The forearm of our robot ends in a tube; the wrist's first joint begins with a bored port. Join them. Take the port's face as zero, positive toward the forearm.

The port is 68 H7, 11.5 deep, and 77 outside over the rubber band that hides its screws; under the band it is 74.6. Eight M3 radial screws enter at −5.5, the first at 22.5°, and a 3 mm pin at −7.5 and 0°. The tube ends at +14; it is 72 outside and bored 67.6 for 25. Four M3 countersunk screws come through its wall at +21, at 45°, 135°, 210° and 330°, and a trim sleeve 76 across covers them. A harness of two leads about 3.4 thick, with room to move, passes through.

Peak load is 36 N m in twist or bending. The port side must keep out splashes and come apart for repairs; the tube side may be permanent. One per arm, 500 arms a year.

Two spigots back to back on one axis make a turned part, in 6061-T6 and painted, since its middle shows.

Toward the wrist the spigot is 67.97 across and 10 long. The port's screws clamp on it, so its play is kept to hundredths. It has a groove for a 1.5 O-ring and a 3.02 notch for the pin, and this side unscrews. The screws enter behind the O-ring, where water could get in through their threads, which run through to the bore, or round the spigot's end, so thread locker must seal them under the heads as well as in the threads.

Toward the forearm a plug of 67.5, 24 long, is glued in the tube with 0.1 of play. Over 5,090 mm² of glue, 36 N m makes 0.2 MPa of shear in twist and about 0.4 at most in bending. Four M3 threads back it up, and their uneven angles allow one position only.

Between them a cone runs from 77 to 76, so port and sleeve meet without a step. The bore is 56 throughout, which leaves about 6 of wall for the threads and ample room for the harness.

The part in CadQuery (millimetres):

```python
"""Wrist adapter."""

import cadquery as cq

LEAD = 0.5  # lead-in chamfer
PORT_PLAY = 0.03  # of a turned spigot in its bored port, so that the screws' preload goes into grip
TUBE_BOND = 0.1  # play of a bonded link tube, which is turned to size
PORT_PIN, PIN_BACK, PIN_PLAY = 3, 2.5, 0.02  # clocks each port: diameter, from the spigot's end, play in its notch
PORT_CORD, GROOVE_BACK, GROOVE_W = 1.5, 1, 2  # O-ring of each spigot: cord, from the port's face, its groove
D = 78  # housing
BAND_W = 11
PORT_SCREWS = 8  # radial, under the seam band
SPIGOT_D, SPIGOT_L, SPIGOT_BORE = 68, 10, 56
NECK = D - 1
SCREW_BACK = BAND_W / 2  # port face to its screws
PORT_ANGLES = [(k + 0.5) * 360 / PORT_SCREWS for k in range(PORT_SCREWS)]
TUBE_WALL = 2.5
FORE_TUBE_D = 72
ADAPTER_SEAT = FORE_TUBE_D - 2 * TUBE_WALL + 0.6  # bored in the forearm tube
ADAPTER_L, ADAPTER_END_D, ADAPTER_PLUG = 14, 76, 24
WRIST_COLLAR_L = 14
ADAPTER_SCREWS = (45, 135, 210, 330)  # under the wrist collar, uneven so that they fit one way only


def chamfered(corners):
    """A section's corners (diameter, z[, chamfer]) as points (radius, z)."""
    plain, points = [cq.Vector(c[0] / 2, c[1]) for c in corners], []
    for k, (corner, at) in enumerate(zip(corners, plain)):
        beside = (plain[k - 1], plain[(k + 1) % len(plain)])
        points += [at + (p - at).normalized() * corner[2] for p in beside] if len(corner) > 2 else [at]
    return [(round(p.x, 4), round(p.y, 4)) for p in points]


def spigot_groove():
    """The port's bore squeezes the O-ring by a fifth."""
    floor = SPIGOT_D - 1.6 * PORT_CORD
    return (
        cq.Workplane("XY", origin=(0, 0, -GROOVE_BACK - GROOVE_W))
        .circle((SPIGOT_D + 1) / 2)
        .circle(floor / 2)
        .extrude(GROOVE_W)
    )


def spigot_notch():
    """For the port's pin: a round-ended slot from the rim inward."""
    inner = SPIGOT_D / 2 - 4.5
    return (
        cq.Workplane("XY", origin=(inner + 30, 0, -SPIGOT_L))
        .slot2D(60, PORT_PIN + PIN_PLAY)
        .extrude(PIN_BACK + 2)
    )


ADAPTER_PLUG_D = ADAPTER_SEAT - TUBE_BOND
ADAPTER_SECTION = [
    (SPIGOT_BORE, -SPIGOT_L, LEAD),
    (SPIGOT_D - PORT_PLAY, -SPIGOT_L, 0.8),
    (SPIGOT_D - PORT_PLAY, 0),
    (NECK, 0, 0.3),
    (ADAPTER_END_D, ADAPTER_L, 0.3),
    (ADAPTER_PLUG_D, ADAPTER_L),
    (ADAPTER_PLUG_D, ADAPTER_L + ADAPTER_PLUG, 0.8),
    (SPIGOT_BORE, ADAPTER_L + ADAPTER_PLUG, LEAD),
]


def make_wrist_adapter():
    part = (
        cq.Workplane("XZ")
        .polyline(chamfered(ADAPTER_SECTION))
        .close()
        .revolve(360, (0, 0, 0), (0, 1, 0))
    )
    for angles, z in ((PORT_ANGLES, -SCREW_BACK), (ADAPTER_SCREWS, ADAPTER_L + WRIST_COLLAR_L / 2)):
        bore = cq.Workplane("YZ", origin=(SPIGOT_D / 2, 0, z)).circle(3 / 2).extrude(-7)
        for angle in angles:
            part = part.cut(bore.rotate((0, 0, 0), (0, 0, 1), angle))
    return part.cut(spigot_groove()).cut(spigot_notch())


result = make_wrist_adapter()
```
